- Chassis of a 1U network switch, carrying everything inside; 20,000 yearly.
- Datum, mm: mid-width, mid-depth (y forward), underside.
- Sliding cover: inner sides x±219.2, rear edge y−128.5, rear hem underside z40.3. Its side hems reach in to x±217.1 and forward to y−123.5; its front sill lies on the floor from y117.5. It is set down 15 forward and slides back. M3 screws from below at x−150/10/170, y122.5; from behind at x54.5, z35.8, into a 16-wide lip.
- Posts with 4.2 shanks (x,y): (199,104) (100,112) (5.5,111) (−87.2,90) (−174.3,89) (205,12) (100,12) (0,12) (−186,9) (−208,50) (0.4,77) (−87.2,77) (35,41) (−87.2,41) (−171,41) (−87.2,114) (−195.15,101.5); x−40/150 with y−99.8/−8.2; x−143/−111, y−106.8. M4 earth stud (205,−94).
- Side at −x: 40 mm fans, y−83.5/−33.5/16.5, z22; air bleed y79, z23. Countersunk screws have undercut heads 0.7 deep: 5 across for the cover, 6 for the fans.
- Side at +x: air fields 43×32, z21, y−83.5/−33.5; 43×16, z12.9, y16.5/66.5.
- Rear (x,z): C14 cut-out 27.5×20 (178.6,22); lock slot 3.2×7.2 (−164,19.5); USB C (−127,9.4), plug body 12.35×6.5.
- Rack ears: M3, y95/111, z14.35/28.85, 65 N each. Cord pull 100 N.

One sheet can give floor, rear wall and both sides, so I stamp and fold it from 1 mm galvanised steel and powder coat the outside, except the sides and the flange: these stay bare zinc, so that their dimples touch the cover's metal.

- **Cord pull.** The rear wall has a 10 mm top flange whose ends hook into slots in the sides. At most 56 N comes on one hook, or 25 MPa in shear over 2.2 × 1 mm.
- **Sliding cover.** The sides stand 0.35 mm inside it. Dimples of that height close the seams, and fan screws sit in countersinks so that nothing catches. The flange parts where the cover's lip comes down.
- **Ears.** Each screw has a 7.5 mm boss, also 0.35 mm high, so it clamps the cover against metal and not across a gap.
- **Console.** The wall is sunk 0.5 mm round the socket, with a 13 × 6.5 mm floor for the plug's body.
- **Air.** Fan ports are 36 mm across. The intake windows are 44 × 32 mm, to clear the cover's perforation.
- **Posts.** All are clinched in 4.2 mm holes, which needs no welding.

The part in CadQuery (millimetres):

```python
"""Tray."""

import cadquery as cq

W, D, H = 440, 257, 43.2
FRONT, BACK = D / 2, -D / 2
COVER_T, TRAY_T = 0.8, 1.0  # each is also the inside radius of its bends
HEM_R = 0.65  # an open hem, which spares the zinc
RELIEF, CORNER_GAP = 0.5, 0.3
TOP_HEM = 10.5
REAR = BACK + 5  # outer face of the rear wall
DIMPLE_D, DIMPLE_H = 2, 0.35  # the tray bears on the cover with bare dimples, which close the seams
REAR_H, SIDE_H = H - 2 * (HEM_R + COVER_T) - DIMPLE_H, 42  # the tray's walls
TRAY_X = W / 2 - COVER_T - DIMPLE_H  # outer face of the tray's sides
FLOOR_X = TRAY_X - 2 * TRAY_T
SIDE_Y = (-108, 117)  # the tray's sides stop short of the cover's hems and sill
FLANGE_W = 10  # stiffens the rear wall's top against cord and lock
HOOK_Y, HOOK_W, HOOK_PLAY, GUSSET = -105.1, 2.2, (0.2, 0.4), 15  # the flange's ends hook into slots in the sides
LIP_W = 16
REAR_SCREW = (54.5, 35.8)  # set a little low, so that its nut clears the lip's bend
SILL_SCREWS = [(x, FRONT - 6) for x in (-150, 10, 170)]
CASE_HEAD, FAN_HEAD, SINK_DEPTH, CLINCH_HOLE = 5, 6, 0.7, 4.2
EAR_HOLES = [(y, H / 2 + z) for y in (95, 111) for z in (-7.25, 7.25)]
EAR_BOSS = 7.5  # the ears' screws clamp the cover on these
VENT_Y = [-83.5 + 50 * i for i in range(4)]
INTAKE_Z = 21
INTAKE = (44, 32, 3)  # windows behind the cover's perforation: width, height, corner radius
BLEED_AT, BLEED = (79, 23), (18, 26, 3)  # lets in air, which the fans draw over the SFP cages
SIDE_DIMPLES = [((a + b) / 2, 7) for a, b in zip(VENT_Y, VENT_Y[1:])]
TOP_DIMPLES = [(x, BACK + TOP_HEM - DIMPLE_D / 2) for x in (-195, -145, -95, -45, 5, 100, 150, 195)]
LOCK_AT, LOCK_SLOT = (-164, 19.5), (3.2, 7.2)  # Kensington security slot, 3 x 7 with room for the coat
INLET_AT, INLET_CUT = (178.6, 22), (27.5, 20)
EARTH_AT = (205, -94)
EARTH_STUD = 4
FAN_HOLES = 32
FAN_Z = 22
FAN_PORT = 36
FAN_Y = VENT_Y[:3]
HEADER_Y = 77
MAIN_SCREWS = [(199, 104), (100, 112), (5.5, 111), (-87.2, 90), (-174.3, 89), (205, 12), (100, 12), (0, 12), (-186, 9), (-208, 50)]
RESTS = [(-87.2, 114), (-195.15, 101.5)]  # standoffs under the jacks and cages, where no screw can be driven
SPACERS = [(0.4, HEADER_Y), (-87.2, HEADER_Y), (35, 41), (-87.2, 41), (-171, 41)]
SUPPLY_AT = (55, -54)
SUPPLY_HOLES = [(x, y) for x in (-95, 95) for y in (-45.8, 45.8)]
SUPPLY_SCREWS = [(SUPPLY_AT[0] + x, SUPPLY_AT[1] + y) for x, y in SUPPLY_HOLES]
CONSOLE_X, CONSOLE_Z, CONSOLE_WINDOW = -127, 9.4, (10.3, 4)
CONSOLE_RECESS, RECESS_DEPTH = (13, 6.5), 0.5  # its floor takes a USB C plug's body, 12.35 x 6.5
CONSOLE_Y = REAR + RECESS_DEPTH + TRAY_T + 0.2
CONSOLE_HOLES = [(-16, 15), (16, 15)]
CONSOLE_SCREWS = [(CONSOLE_X + x, CONSOLE_Y + y) for x, y in CONSOLE_HOLES]


def row(count, pitch, centre=0):
    return [centre + pitch * (i - (count - 1) / 2) for i in range(count)]


REAR_WINDOWS = [(*LOCK_AT, *LOCK_SLOT), (CONSOLE_X, CONSOLE_Z, *CONSOLE_WINDOW), (*INLET_AT, *INLET_CUT)]
FAN_SCREWS = [(y, z) for at in FAN_Y for y in row(2, FAN_HOLES, at) for z in row(2, FAN_HOLES, FAN_Z)]
FAN_SEAT_AT = [cq.Location((-TRAY_X, y, z), (0, 1, 0), -90) for y, z in FAN_SCREWS]
CASE_SCREW_AT = [cq.Location((REAR_SCREW[0], REAR, REAR_SCREW[1]), (1, 0, 0), 90)] + [
    cq.Location((x, y, 0), (1, 0, 0), 180) for x, y in SILL_SCREWS]
EAR_BOSS_AT, DIMPLE_AT = [[cq.Location((s * TRAY_X, y, z), (0, 1, 0), 90 * s) for s in (-1, 1) for y, z in places]
                          for places in (EAR_HOLES, SIDE_DIMPLES)]
HOOK = [(FLOOR_X, REAR + FLANGE_W), (FLOOR_X, SIDE_Y[0]), (TRAY_X - TRAY_T - 0.15, HOOK_Y - HOOK_W / 2), (TRAY_X, HOOK_Y - HOOK_W / 2),
        (TRAY_X, HOOK_Y + HOOK_W / 2), (FLOOR_X - GUSSET / 3, HOOK_Y + HOOK_W / 2), (FLOOR_X - GUSSET, REAR + FLANGE_W)]
HOOK_SLOT = (HOOK_W + HOOK_PLAY[0], TRAY_T + HOOK_PLAY[1])
LOW_POSTS, TALL_POSTS = MAIN_SCREWS + SPACERS, SUPPLY_SCREWS + CONSOLE_SCREWS


def placed(solid, places):
    """Copies of a solid at the given locations."""
    return cq.Workplane().pushPoints(places).eachpoint(lambda place: solid.moved(place))


def countersink(head):
    r = head / 2 - SINK_DEPTH
    return (
        cq.Workplane("XZ")
        .polyline([(0, 0), (head / 2, 0), (r, -SINK_DEPTH), (r, -TRAY_T), (0, -TRAY_T)])
        .close()
        .revolve(360, (0, 0), (0, 1))
        .val()
    )


def emboss(body, d, places):
    """A round boss, pressed out of the tray's sheet from behind."""
    boss = cq.Solid.makeCone(d / 2 + DIMPLE_H, d / 2, DIMPLE_H)
    behind = boss.moved(cq.Location((0, 0, -TRAY_T)))
    return body.union(placed(boss, places)).cut(placed(behind, places))


t, top = TRAY_T, REAR_H - TRAY_T / 2

# floor, rear wall and flange
tray = (
    cq.Workplane("YZ", origin=(-FLOOR_X, 0, 0))
    .polyline([
        (FRONT - CORNER_GAP, 0), (REAR, 0), (REAR, REAR_H), (REAR + FLANGE_W, REAR_H),
        (REAR + FLANGE_W, REAR_H - t), (REAR + t, REAR_H - t), (REAR + t, t), (FRONT - CORNER_GAP, t),
    ])
    .close()
    .extrude(2 * FLOOR_X)
    .edges("|X").edges(">>Y[1]").fillet(t)
    .edges("|X").edges("<Y").fillet(2 * t)
)
# floor and sides
sides = (
    cq.Workplane("XZ", origin=(0, SIDE_Y[1], 0))
    .polyline([
        (-TRAY_X, SIDE_H), (-TRAY_X, 0), (TRAY_X, 0), (TRAY_X, SIDE_H),
        (TRAY_X - t, SIDE_H), (TRAY_X - t, t), (t - TRAY_X, t), (t - TRAY_X, SIDE_H),
    ])
    .close()
    .extrude(SIDE_Y[1] - SIDE_Y[0])
    .edges("|Y").edges(">>Z[1]").fillet(t)
    .edges("|Y").edges("<Z").fillet(2 * t)
)
tray = tray.union(sides)

# the flange's hooks, caught in their slots as the sides fold up
tray = tray.cut(cq.Workplane(origin=(0, HOOK_Y, top)).box(W, *HOOK_SLOT))
hook = cq.Workplane(origin=(0, 0, REAR_H)).polyline(HOOK).close().extrude(-t)
tray = tray.union(hook).union(hook.mirror("YZ"))

# the flange parts for the cover's lip, and the wall runs on up between two reliefs
lip = cq.Workplane(origin=(REAR_SCREW[0], REAR + t / 2, REAR_H - 2 * t - RELIEF))
tray = tray.cut(lip.box(LIP_W + t, 2 * FLANGE_W, 2 * t + RELIEF, centered=(True, True, False)))
tray = tray.union(lip.box(LIP_W - t, t, 2 * t + RELIEF, centered=(True, True, False)))
tray = emboss(tray, DIMPLE_D, DIMPLE_AT + [cq.Location((x, y, REAR_H)) for x, y in TOP_DIMPLES])

# floor: clinch standoffs and earth stud
tray = tray.cut(cq.Workplane().pushPoints(LOW_POSTS + RESTS + TALL_POSTS).circle(CLINCH_HOLE / 2).extrude(t))
tray = tray.cut(cq.Workplane().moveTo(*EARTH_AT).circle(EARTH_STUD / 2).extrude(t))

# rear wall, sunk round the console port
recess = (
    cq.Workplane("ZX", origin=(CONSOLE_X, REAR, CONSOLE_Z))
    .rect(CONSOLE_RECESS[1] + 2 * RECESS_DEPTH, CONSOLE_RECESS[0] + 2 * RECESS_DEPTH)
    .workplane(offset=RECESS_DEPTH)
    .rect(CONSOLE_RECESS[1], CONSOLE_RECESS[0])
    .loft(ruled=True)
)
tray = tray.union(recess.translate((0, t, 0))).cut(recess)
for u, v, w, h in REAR_WINDOWS:
    tray = tray.cut(cq.Workplane("XZ", origin=(u, REAR, v)).rect(w, h).extrude(-t - RECESS_DEPTH))
tray = tray.cut(placed(countersink(CASE_HEAD), CASE_SCREW_AT))

# seats for 40 mm fans on one side, intake windows on the other
fan_side = cq.Workplane("YZ", origin=(-TRAY_X, 0, 0))
tray = tray.cut(fan_side.pushPoints([(y, FAN_Z) for y in FAN_Y]).circle(FAN_PORT / 2).extrude(t))
tray = tray.cut(fan_side.moveTo(*BLEED_AT).rect(*BLEED[:2]).extrude(t).edges("|X").fillet(BLEED[2]))
tray = tray.cut(placed(countersink(FAN_HEAD), FAN_SEAT_AT))
for y in VENT_Y:
    tray = tray.cut(
        cq.Workplane("YZ", origin=(TRAY_X, y, INTAKE_Z)).rect(*INTAKE[:2]).extrude(-t).edges("|X").fillet(INTAKE[2])
    )

# clinch nuts for the rack ears
tray = emboss(tray, EAR_BOSS, EAR_BOSS_AT)
tray = tray.cut(placed(cq.Solid.makeCylinder(CLINCH_HOLE / 2, 2 * t, cq.Vector(0, 0, -t)), EAR_BOSS_AT))

result = tray
```
